The open lower body of a pool cleaner holds two filter bags under suction and carries everything that rolls; 20,000 a year are needed, for chlorinated water and sun. Measured in mm from the pool floor under its middle (x across, y along the travel, z up), it takes a 12.7 axle in 16 bushings at y -157, z 70; a second at y 178, z 70 that must swing 6.5 or 4 degrees, stopped by M6 screws at (±148, 134) and limited at one end by a tethered 8 pin, in one of the holes at (±148, 166.5) for 6.5 degrees or at (±148, 155) for 4; 44 rollers at (±148.3, ±101, 36); 45 degree inlets centred at (-90, -94, 62) and (90, 94, 62); 50 wide umbrella drain valves at y ±88; latch blades on faces at x ±149; and a lid whose inner wall stands at z 116 and whose outlets reach x ±65 and y ±162. It bears 10 litres of water, and an upward pull of 85 N at each latch.

One ASA moulding carries the axles, inlets and latches, so their positions don't depend on assembly; ASA also bears the sun. The walls are about 3 mm thick. The tub is 282 by 244 mm, and its wall runs on round a bay under each outlet, so that one continuous rim meets the lid's wall, in a rebate at z 116. An 8 mm slot drains each bay into the tub.

Ribs 3 mm high keep the bags off the tub's walls, so that water can leave through the felt there. The floor's spokes and rings only stiffen it: just 10 mm of one spoke runs under each bag, whose underside, 81 by 100 mm, could lie on the plastic there and pass little water. So three more ribs run lengthwise under each bag, 3 mm high and 27 mm apart like those of the side walls; no part of the underside is more than 13.5 mm from a rib, and the channels between them are open at both ends. Two corners are stepped in to give the inlets slanted seats. Each drain has six 12.5 mm holes round its valve's stem.

The rear axle lies in fore-and-aft slots, which let it skew. The cross holes for axles, rollers and latch screws, and the openings under the two side bows, are formed by one slide at each side, while the rest is drawn vertically.

The part in build123d (millimetres):

```python
"""Bottom housing."""

from math import cos, radians, sin, tan
from build123d import *

WALL, RIB = 3, 1.8
DRAFT, RIB_DRAFT, LEAST_DRAFT = 1, 0.6, 0.55
PILOT_D = 3.3
CLEAR_D = 4.6
BOSS_D = 8.4
SHORT_SCREW = 11
WHEEL_R = 70
AXLE_Z, FRONT_Y, REAR_Y = WHEEL_R, -157, 178
AXLE_D = 12.7
AXLE_PLAY = 0.4
BUSH_D = 16
BUSH_L = 10
LID_X = 162.5
LID_Y = 213
LID_BOW_R = 850
SIDE_Z = 79.6
FLANK_X = 104
SHOULDER_X, SHOULDER_BOW_R, SHOULDER_FRONT, SHOULDER_BACK = 195, 250, -84, 57
SHOULDER_CORNER_R = 13
WELL_WALL = 2.6
CHAMBER_X, CHAMBER_Y, BAY_X, BAY_Y, BAY_WALL, BAY_DRAIN_X, BAY_DRAIN_W = 141.7, 122.7, 69, 166, 3.6, -9, 8
REBATE_Z = 116
REBATE_LIP = 1.3
BUMPER_Z = 126.5
DECK_Z, FLOOR_Z, FOOT_Z = SIDE_Z, 26, 23
TUB_X, TUB_Y, TUB_Z, TUB_CORNER_R, TUB_FLOOR_R, TUB_DRAFT = 141, 122, 122, 8, 4, 0.7
TUB_RIB_T, TUB_RIB_H, TUB_RIB_Z = 2.4, 3, 110
END_RIBS, SIDE_RIBS = range(-30, 125, 14), range(-45, 91, 27)
FLOOR_SPOKES, FLOOR_RINGS, FLOOR_RIB_H = {0: 100, 90: 60, 135: 80}, (8.5, 45), 3  # each spoke's angle and length, in one half; all end clear of the bags' ribs
BAG_RIBS, BAG_RIB_FROM, BAG_RIB_TO = range(-117, -62, 27), 5, 112  # under the front inlet's bag: each rib's x, and the y of its ends
SPRUE_PIP_D = 4.5
DRAIN_Y, DRAIN_HOLES, DRAIN_HOLE_D, DRAIN_PITCH_R = 88, 6, 12.5, 15
UMBRELLA_STEM_D = 5
APRON_X, APRON_Y, APRON_CORNER_R, APRON_STEP_Y, APRON_END_Z = 158.5, 194, 8, 129, 57.5
HORN_X, HORN_Y, WAIST_X, WAIST_Y, HORN_R, BUMPER_LIP_T = 85, 200, 55, 189.5, 30, 2.6
POD_STEP_Z, POD_Z, PANEL_Z, PANEL_FOOT_L, PANEL_TOP_L, PANEL_R = 74.5, 85, 60, 112, 68, 30
POD_BEAD_H, POD_BEAD_T = 3, 1.6
BOW_FROM, BOW_TO, BOW_L, BOW_Z, BOW_R, BOW_T = 169, 180, 92, 133, 30, 4.2
SLOT_FROM, SLOT_TO, SLOT_X, THRUST_X = 133.5, 188, 140, 163
STEER_PIN_X = 148
FIXED_PIN_Y = 134
PIN_HOLES_Y = (166.5, 155)
PIN_D = 6
PIN_HEAD_D = 10
LOCK_D = 8
LOCK_NECK_D = 9.3
LOCK_SLEEVE_D = 12.6
LOCK_SLEEVE_Z = DECK_Z + 9
TETHER_Y = 135
TETHER_Z = DECK_Z - 13
LEDGE_BOTTOM = AXLE_Z - (AXLE_D + AXLE_PLAY) / 2 - WALL  # underside of the slots
ROLLER_X, ROLLER_Y, ROLLER_Z = 148.3, 101, 36
ROLLER_PIN_D = 7.2
BLADE_X, TOWER_Z = 149, 99  # the face that a latch blade lies on, in line with the lid's pull so that the blade does not bend; and the tower's top
TAB_BLADE_W = 26
INLET_X = -90
INLET_Y = -94
INLET_Z = 62
INLET_TILT = 45
INLET_POCKET_X = -44
NOZZLE_W = 68
NOZZLE_H = 44
NOZZLE_R = 4
NOZZLE_WALL = 2.2
GUIDE_PLAY = 0.3
INLET_SCREW_X = 22
INLET_SCREW_Y = 37.5


def slope(angle):
    return tan(radians(angle))


def tilted(y, z, angle):
    """A plane through (0, y, z) that rises toward the back at that angle and faces forward and up."""
    return Plane((0, y, z), x_dir=(1, 0, 0), z_dir=(0, -sin(radians(angle)), cos(radians(angle))))


def rounded_polygon(corners, inset=0):
    """A face through corners (x, y) or (x, y, radius), drawn in by inset."""
    points = [Vector(c[:2]) for c in corners]
    sense = 1 if sum(a.cross(b).Z for a, b in zip(points, points[1:] + points[:1])) > 0 else -1
    moved = []
    for before, here, after, corner in zip(points[-1:] + points, points, points[1:] + points[:1], corners):
        a, b = (here - before).normalized(), (after - here).normalized()
        radius = corner[2] - (inset if sense * a.cross(b).Z > 0 else -inset) if len(corner) == 3 else 0
        moved.append((here + Vector(0, 0, sense * inset).cross(a + b) / (1 + a.dot(b)), radius))
    with BuildSketch() as shape:
        Polygon(*[(p.X, p.Y) for p, _ in moved], align=None)
        for p, radius in moved:
            if radius > 0:
                fillet(shape.vertices().sort_by_distance(p)[0], radius)
    face = shape.face()
    return face if face.normal_at().Z > 0 else -face


INLET = tilted(INLET_Y, INLET_Z, -INLET_TILT).shift_origin((INLET_X, INLET_Y, INLET_Z))
HALF_TURN = Rot(0, 0, 180)
ENDS, SIDES = (Location(), HALF_TURN), (1, -1)


def turned(corners):
    """A solid of revolution about z, from corners (r, z) or (r, z, radius)."""
    with BuildPart() as body:
        revolve(Plane.XZ * rounded_polygon(corners), Axis.Z)
    return body.part


def peg(d, z0, z1, draft=RIB_DRAFT):
    """A round post from z0, where it is d across, that narrows toward z1."""
    return turned([(0, z0), (d / 2, z0), (d / 2 - abs(z1 - z0) * slope(draft), z1), (0, z1)])


def block(x0, x1, y0, y1, z0, z1, draft=RIB_DRAFT, radius=0):
    """A block on that rectangle at z0, that narrows toward z1."""
    with BuildPart() as body:
        for z, lean in ((z0, 0), (z1, abs(z1 - z0) * slope(draft))):
            with BuildSketch(Plane.XY.offset(z)), Locations(((x0 + x1) / 2, (y0 + y1) / 2)):
                w, h = abs(x1 - x0) - 2 * lean, abs(y1 - y0) - 2 * lean
                RectangleRounded(w, h, max(radius - lean, 0.3)) if radius else Rectangle(w, h)
        loft(ruled=True)
    return body.part


def bar(plane, corners, start, end):
    """A prism through corners on that plane, from start to end along its normal."""
    with BuildPart() as body:
        extrude(plane.offset(start) * rounded_polygon(corners), end - start, plane.z_dir)
    return body.part


def across(side, x, y, z):
    """A plane at (side * x, y, z) whose z points out of that side, and whose y points up."""
    return Plane((side * x, y, z), x_dir=(0, side, 0), z_dir=(side, 0, 0))


def mirrored(corners):
    """Corners of one side, followed by their mirror images."""
    return [*corners, *[(-c[0], *c[1:]) for c in corners[::-1]]]


def doubled(corners):
    """Corners (r, z) of one end, followed by those of the other."""
    return [*corners, *[(c[0], -c[1], *c[2:]) for c in corners[::-1]]]


def both_sides(shape):
    return [shape, shape.mirror(Plane.YZ)]


def screw_slot(at):
    """A hole for a screw through a wall that slopes at about 45 degrees, long enough to be drawn straight up."""
    return block(at.X - CLEAR_D / 2 - 0.1, at.X + CLEAR_D / 2 + 0.1, at.Y - 2.85, at.Y + 2.85, at.Z + 6, at.Z - 6, radius=CLEAR_D / 2)


def shoulder_plan(inset):
    """Plan of the right shoulder, and of the pod under it."""
    with BuildSketch() as plan:
        with Locations((SHOULDER_X - SHOULDER_BOW_R, 0)):
            Circle(SHOULDER_BOW_R - inset)
        with Locations((FLANK_X, SHOULDER_FRONT + inset)):
            Rectangle(SHOULDER_X, SHOULDER_BACK - SHOULDER_FRONT - 2 * inset, align=Align.MIN, mode=Mode.INTERSECT)
        fillet(plan.vertices().filter_by(lambda v: v.X > LID_X), SHOULDER_CORNER_R - inset)
    return plan.face()


RIM_INSET = (REBATE_Z - DECK_Z) * slope(LEAST_DRAFT)  # of the chamber's outside at the rebate


def chamber(inset, z0, z1, draft=LEAST_DRAFT):
    """The suction chamber's plan with its two bays, drawn in by inset at z0, and narrowing toward z1."""
    quarter = [(CHAMBER_X, CHAMBER_Y, TUB_CORNER_R), (BAY_X, CHAMBER_Y, WALL), (BAY_X, BAY_Y, TUB_CORNER_R)]
    with BuildPart() as body:
        loft([Pos(0, 0, z) * rounded_polygon(doubled(mirrored(quarter)), inset + abs(z - z0) * slope(draft)) for z in (z0, z1)], ruled=True)
    return body.part


def apron_plan(inset):
    """Straight sides, and ends that are hollowed between their two horns."""
    corner = (APRON_X - inset, APRON_Y - inset, APRON_CORNER_R - inset)
    end = mirrored([corner, (HORN_X, HORN_Y - inset, HORN_R - inset), (WAIST_X, WAIST_Y - inset, HORN_R + inset)])
    return rounded_polygon(doubled(end))


def pod(inset, top):
    """The right side pod, under the lid's shoulder."""
    with BuildPart() as body:
        loft([Pos(0, 0, z) * shoulder_plan(inset + (z - BUMPER_Z) * slope(DRAFT)) for z in (10, top)], ruled=True)
    return body.part


def apron(inset):
    """Deck, side pods and latch towers as one solid, or the room under them."""
    tower = TAB_BLADE_W / 2 + WALL - inset
    with BuildPart() as side:
        add(pod(inset + 0.5, POD_STEP_Z - inset))
        if not inset:  # a rounded step, a raised panel, and a bead along the foot
            fillet(side.faces().sort_by(Axis.Z)[-1].edges().filter_by(lambda e: e.center().X > FLANK_X + 2), 1.5)
            panel = bar(Plane.YZ, mirrored([(PANEL_FOOT_L / 2, 0), (PANEL_TOP_L / 2, PANEL_Z, PANEL_R)]), APRON_X, 300)
            add(pod(-0.5, POD_Z) & Pos(0, (SHOULDER_FRONT + SHOULDER_BACK) / 2) * panel)
            add(pod(0.5 - POD_BEAD_T, FOOT_Z + POD_BEAD_H))
        add(pod(inset + WALL + 0.5, POD_Z - inset))  # the spigot that the shoulder closes over
        add(block(TUB_X - WALL - 1 + inset, BLADE_X + 0.15 - inset, -tower, tower, POD_Z - 5, TOWER_Z - inset))
        add(block(0, TUB_X - WALL / 2 + inset / 3, -APRON_Y, APRON_Y, 0, TUB_Z, 0), mode=Mode.SUBTRACT)
    with BuildPart() as body:
        loft([Pos(0, 0, z) * apron_plan(inset - (DECK_Z - z) * slope(TUB_DRAFT)) for z in (10, DECK_Z - inset)], ruled=True)
        add(both_sides(side.part))
    return body.part


def under_apron():
    """All that lies below the apron's edge, which steps up under the axles."""
    edge = [(300, -50), (300, APRON_END_Z), (APRON_STEP_Y + 3, APRON_END_Z, 4), (APRON_STEP_Y, FOOT_Z)]
    return bar(Plane.YZ, mirrored(edge), -300, 300)


def end_lips():
    """The bowed ledges that the lid's skirts close on."""
    with BuildPart() as lips:
        with BuildSketch(Plane.XY.offset(APRON_END_Z)):
            Rectangle(2 * (APRON_X - 2 * WALL), 2 * LID_Y)
            for s in SIDES:
                with Locations((0, s * (LID_BOW_R - LID_Y))):
                    Circle(LID_BOW_R - WALL - 0.4, mode=Mode.INTERSECT)
        extrude(amount=BUMPER_LIP_T)
    return lips.part


def tub_outside():
    """Below the deck."""
    with BuildPart() as body:
        add(block(-TUB_X, TUB_X, -TUB_Y, TUB_Y, DECK_Z - WALL / 2, FLOOR_Z, TUB_DRAFT, TUB_CORNER_R))
        fillet(body.faces().sort_by(Axis.Z)[0].edges(), TUB_FLOOR_R)
    return body.part


def bay():
    """The room under the front outlet, and the slot that drains it into the tub."""
    x, drain = BAY_X - BAY_WALL, BAY_DRAIN_W / 2
    room = block(-x, x, BAY_WALL - BAY_Y, -CHAMBER_Y, DECK_Z, TUB_Z + 1, -LEAST_DRAFT, TUB_CORNER_R - BAY_WALL)
    return [room, block(BAY_DRAIN_X - drain, BAY_DRAIN_X + drain, -CHAMBER_Y - WALL, 2 * WALL - TUB_Y, DECK_Z, TUB_Z + 1, -DRAFT)]


def drain_holes():
    """The front drain's ring of holes, and the hole for its valve's stem."""
    with BuildPart() as holes:
        add(peg(UMBRELLA_STEM_D, FLOOR_Z + WALL + 1, FLOOR_Z - 1))
        with PolarLocations(DRAIN_PITCH_R, DRAIN_HOLES):
            add(peg(DRAIN_HOLE_D, FLOOR_Z + WALL + 1, FLOOR_Z - 1))
    return Pos(0, -DRAIN_Y) * holes.part


def tub_inside():
    x, y = TUB_X - WALL - 0.5, TUB_Y - WALL - 0.5
    with BuildPart() as room:
        add(block(-x, x, -y, y, FLOOR_Z + WALL, TUB_Z + 2, -TUB_DRAFT, TUB_CORNER_R - WALL))
        fillet(room.faces().sort_by(Axis.Z)[0].edges(), WALL / 2)
    return room.part


def tub_ribs():
    """They keep the bags off the walls and the floor, and stiffen the floor."""
    t, reach, foot, top = TUB_RIB_T / 2, WALL + 0.5 + TUB_RIB_H, FLOOR_Z + 1, FLOOR_Z + WALL + FLOOR_RIB_H
    with BuildPart() as ribs:
        for turn in ENDS:
            add([turn * block(x - t, x + t, 1 - TUB_Y, reach - TUB_Y, foot, TUB_RIB_Z, 0.5) for x in END_RIBS])
            add([turn * block(1 - TUB_X, reach - TUB_X, y - t, y + t, foot, TUB_RIB_Z, 0.5) for y in SIDE_RIBS])
            add([turn * Rot(0, 0, a) * block(FLOOR_RINGS[0] - 0.5, length, -RIB / 2, RIB / 2, foot, top) for a, length in FLOOR_SPOKES.items()])
            add([turn * block(x - RIB / 2, x + RIB / 2, BAG_RIB_FROM, BAG_RIB_TO, foot, top) for x in BAG_RIBS])
        add([turned([(r - 1, foot), (r + 1, foot), (r + 0.8, top + 0.5), (r - 0.8, top + 0.5)]) for r in FLOOR_RINGS])
    return ribs.part


def inlet_pocket(grown):
    """The corner of the tub that is stepped in, under the front inlet's slanted seat."""
    outer, inner = WALL + 0.3 - TUB_X - grown / 2, INLET_POCKET_X - WALL + 0.5 + grown
    with BuildPart() as pocket:
        add(block(outer, inner, -TUB_Y - 5 + 2 * grown, 0, 10, DECK_Z - WALL + grown, TUB_DRAFT))
        split(bisect_by=INLET.offset(grown - WALL), keep=Keep.BOTTOM)
    return pocket.part


def nozzle_plan(grown):
    with BuildSketch() as plan:
        RectangleRounded(NOZZLE_W + 2 * grown, NOZZLE_H + 2 * grown, max(NOZZLE_R + grown, 0.6))
    return plan.face()


def grab_bow(inset, start, end):
    """The right grab bow from x = start to end, or the room under it."""
    side = [(BOW_L / 2, POD_Z - 20), (BOW_L / 2 - 6, BOW_Z, BOW_R)]
    with BuildPart() as body:
        for x in (start, end):
            with BuildSketch(Plane.YZ.offset(x)):
                add(rounded_polygon(mirrored(side), inset + (BOW_TO - x) * slope(DRAFT) if inset else 0))
        loft(ruled=True)
    return body.part


TAB_SCREW_Z = TOWER_Z - BOSS_D / 2
INLET_SCREWS = [(s * INLET_SCREW_X, INLET_SCREW_Y) for s in SIDES]
LOCK_HOLES = [Pos(s * STEER_PIN_X, y) for s in SIDES for y in PIN_HOLES_Y]


def side_bosses():
    """What stands round the right side's cross holes."""
    seat, boss, slot_from = BUSH_D / 2 + 2.2, BOSS_D / 2, SLOT_FROM - WELL_WALL
    axle_seat = Pos(0, FRONT_Y) * bar(Plane.YZ, mirrored([(seat + 0.3, DECK_Z - 1), (seat, AXLE_Z - seat, seat - 0.2)]), APRON_X - BUSH_L - 1, APRON_X - 1)
    axle_seat &= block(APRON_X - BUSH_L, APRON_X + 1, -APRON_Y, 0, DECK_Z, APRON_END_Z)
    slot_box = block(SLOT_X, APRON_X - 1, slot_from, SLOT_TO, DECK_Z - 1, LEDGE_BOTTOM)
    washer_rim = across(1, APRON_X - 1, 0, 0) * block(slot_from, SLOT_TO, LEDGE_BOTTOM, DECK_Z, 0, THRUST_X - APRON_X + 1, DRAFT, 5)
    tab_boss = bar(Plane.YZ, mirrored([(boss + 0.1, TOWER_Z - 1), (boss, TAB_SCREW_Z - boss, boss - 0.2)]), TUB_X - 1, BLADE_X - 1)
    pin_boss = Pos(STEER_PIN_X, FIXED_PIN_Y) * peg(PIN_HEAD_D + 2, DECK_Z - 1, LEDGE_BOTTOM)  # takes the nut's squeeze at the slot's end
    return [axle_seat, slot_box, pin_boss, washer_rim, tab_boss]


def side_holes():
    """The right side's cross holes: bushing seat, steering slot, the tab's pilot and the holes of two roller pins."""
    seat, slot, wide, narrow = BUSH_D / 2, (AXLE_D + AXLE_PLAY) / 2 + 0.25, ROLLER_PIN_D / 2, PIN_D / 2
    bushing = turned([(0, 2), (seat, 2), (seat, -WALL), (seat - 0.09, -BUSH_L - 1), (0, -BUSH_L - 1)])
    steering = block(SLOT_FROM, REAR_Y + AXLE_D / 2 + 0.95, -slot, slot, 0, SLOT_X - THRUST_X - 1, LEAST_DRAFT, 3)
    in_apron = [(0, APRON_X + 2), (wide + 0.12, APRON_X + 2), (wide + 0.05, ROLLER_X)]
    in_tub = [(narrow + 0.15, ROLLER_X), (narrow + 0.05, TUB_X - 5.5), (0, TUB_X - 5.5)]
    return [
        across(1, APRON_X, FRONT_Y, AXLE_Z) * bushing,
        across(1, THRUST_X + 0.5, 0, AXLE_Z) * steering,
        across(1, BLADE_X + 1, 0, TAB_SCREW_Z) * peg(PILOT_D + 0.05, 0, 1 - SHORT_SCREW),
        *[across(1, 0, s * ROLLER_Y, ROLLER_Z) * turned([*in_apron, *in_tub]) for s in SIDES],
    ]


with BuildPart() as base:
    # the apron, with its two grab bows
    add([apron(0), end_lips()])
    add(both_sides(grab_bow(0, BOW_FROM - 1, BOW_TO + 1) & block(BOW_FROM, BOW_TO, -BOW_L, BOW_L, POD_Z - 1, BOW_Z + 1)))
    add(both_sides(grab_bow(BOW_T, BOW_FROM - 2, BOW_TO + 2) & block(BOW_FROM - 2, BOW_TO + 2, -BOW_L, BOW_L, POD_Z, BOW_Z, 0)), mode=Mode.SUBTRACT)
    add([apron(WALL), under_apron()], mode=Mode.SUBTRACT)
    # the tub
    add([tub_outside(), chamber(0, DECK_Z - WALL / 2, TUB_Z)])
    add([tub_inside(), *[turn * room for room in bay() for turn in ENDS]], mode=Mode.SUBTRACT)
    add(chamber(RIM_INSET + REBATE_LIP, REBATE_Z, TUB_Z + 1, -DRAFT), mode=Mode.SUBTRACT)
    add(tub_ribs())
    add(peg(SPRUE_PIP_D, FLOOR_Z + 1, FOOT_Z))
    add([turn * drain_holes() for turn in ENDS], mode=Mode.SUBTRACT)
    # two inlet seats at opposite corners
    add([turn * (inlet_pocket(WALL) & (tub_outside() + chamber(0, DECK_Z - WALL / 2, TUB_Z))) for turn in ENDS])
    add([turn * inlet_pocket(0) for turn in ENDS], mode=Mode.SUBTRACT)
    for turn in ENDS:
        extrude(turn * INLET.location * nozzle_plan(GUIDE_PLAY - NOZZLE_WALL), 2 * WALL, both=True, mode=Mode.SUBTRACT)
        add([turn * screw_slot(INLET.from_local_coords((x, y, -WALL / 2))) for x, y in INLET_SCREWS], mode=Mode.SUBTRACT)
    # seats of the axles, tabs and rollers
    for boss in side_bosses():
        add(both_sides(boss))
    add([half for hole in side_holes() for half in both_sides(hole)], mode=Mode.SUBTRACT)
    # holes of the steering pins, and the tether's boss
    add([Pos(s * STEER_PIN_X, FIXED_PIN_Y) * peg(PIN_D + 0.3, z, AXLE_Z) for s in SIDES for z in (DECK_Z + 1, LEDGE_BOTTOM - 1)], mode=Mode.SUBTRACT)
    add([at * peg(LOCK_SLEEVE_D, DECK_Z - 1, LOCK_SLEEVE_Z) for at in LOCK_HOLES])
    sleeve = [(0, AXLE_Z), (LOCK_D / 2 + 0.05, AXLE_Z), (LOCK_D / 2 + 0.22, LOCK_SLEEVE_Z - 0.5), (LOCK_D / 2 + 0.5, LOCK_SLEEVE_Z), (0, LOCK_SLEEVE_Z)]
    add([at * turned(sleeve) for at in LOCK_HOLES], mode=Mode.SUBTRACT)
    add([at * peg(LOCK_NECK_D + 0.35, LEDGE_BOTTOM - 1, AXLE_Z) for at in LOCK_HOLES], mode=Mode.SUBTRACT)
    add(Pos(0, TETHER_Y) * peg(BOSS_D, DECK_Z - 1, TETHER_Z))
    add(Pos(0, TETHER_Y) * peg(PILOT_D, TETHER_Z, DECK_Z - 2.2), mode=Mode.SUBTRACT)

result = base.part
```
